Design the chamber floor of a wheeled nitrogen cabinet. It closes the gas space at the bottom and joins the four walls to a tubular base.
- The walls stand 1,247.6 × 700.6 mm apart, inside faces. The floor's top face lies 32.2 mm above their bottom edges.
- The base fits underneath: 1,244 × 697 mm in outline and 31 mm high, with the underside of its corner plates level with the walls' bottom edges. Four weld nuts hang 10 mm below these plates. Its 25 mm tubes run along the front and back, and across at the centre and at 385 and 609.5 mm to each side.
- The loaded cabinet weighs 5.8 kN, and nearly all of it passes from the walls through this part into the base.
- The joint to the walls must be gas-tight and made from inside the chamber.
- The top is wiped with isopropanol and water, so nothing may stand up from it.
- No more than 10 kg.
- 150 cabinets a year, one floor each; no press tools.

The floor is a shallow pan turned upside down, laser-cut and folded from 1.2 mm 304, then passivated. With all four flanges pointing down, the chamber side is one flat face to wipe.

The flanges are 32.2 mm deep, so they end level with the walls. Floor and walls can then stand on the same level bars while they are welded. The bars must be more than 10 mm high and clear of the base's weld nuts, to keep these off the table. The base fits inside the flanges with 0.6 mm to spare on each side.

Load is no problem for thin sheet: 5.8 kN over a 3,896 mm perimeter is 1.5 N per mm of edge. Between walls the sheet lies on the tubes, with at most 360 mm clear from one cross tube to the next. It weighs 9.4 kg; 1.5 mm sheet would make it nearly 12 kg.

The rounded top edge leaves a groove along each wall that a welder can reach from inside. Each corner has a 2.7 mm square relief where two bends meet. These four openings must be welded shut to keep the gas in.

The part in CadQuery (millimetres):

```python
"""Floor. z = 0 is its top face, 32.2 mm above the walls' bottom edges; the flanges point to -z."""

import cadquery as cq

T = 1.2
T_FRAME = 2
BEND_R = 1.5
SEAM = 0.2
WIDTH = 1250
DEPTH = 705
SKIRT_Z = 110
BACK_Y = DEPTH - T  # the back laps inside the flanges of the sides
IN_W, IN_D = WIDTH - 2 * T, BACK_Y - T - T_FRAME
TUBE = 25
PLATE_T = 6
FLOOR_Z = SKIRT_Z + PLATE_T + TUBE + T
width = IN_W
length = IN_D
depth = FLOOR_Z - SKIRT_Z
t = T

part = (
    cq.Workplane("XY")
    .rect(width, length)
    .extrude(-depth)
    .faces(">Z")
    .edges()
    .fillet(BEND_R + t)
)
hollow = (
    cq.Workplane("XY", origin=(0, 0, -t))
    .rect(width - 2 * t, length - 2 * t)
    .extrude(-depth)
    .faces(">Z")
    .edges()
    .fillet(BEND_R)
)
corners = cq.Workplane("XY").rarray(width, length, 2, 2)
bends = corners.rect(2 * (BEND_R + t), 2 * (BEND_R + t)).extrude(BEND_R + t, both=True)
seams = (
    cq.Workplane("XY")
    .rarray(width, length, 2, 2)
    .rect(2 * (t + SEAM), 2 * (t + SEAM))
    .extrude(depth, both=True)
)

result = part.cut(hollow).cut(bends).cut(seams)
```
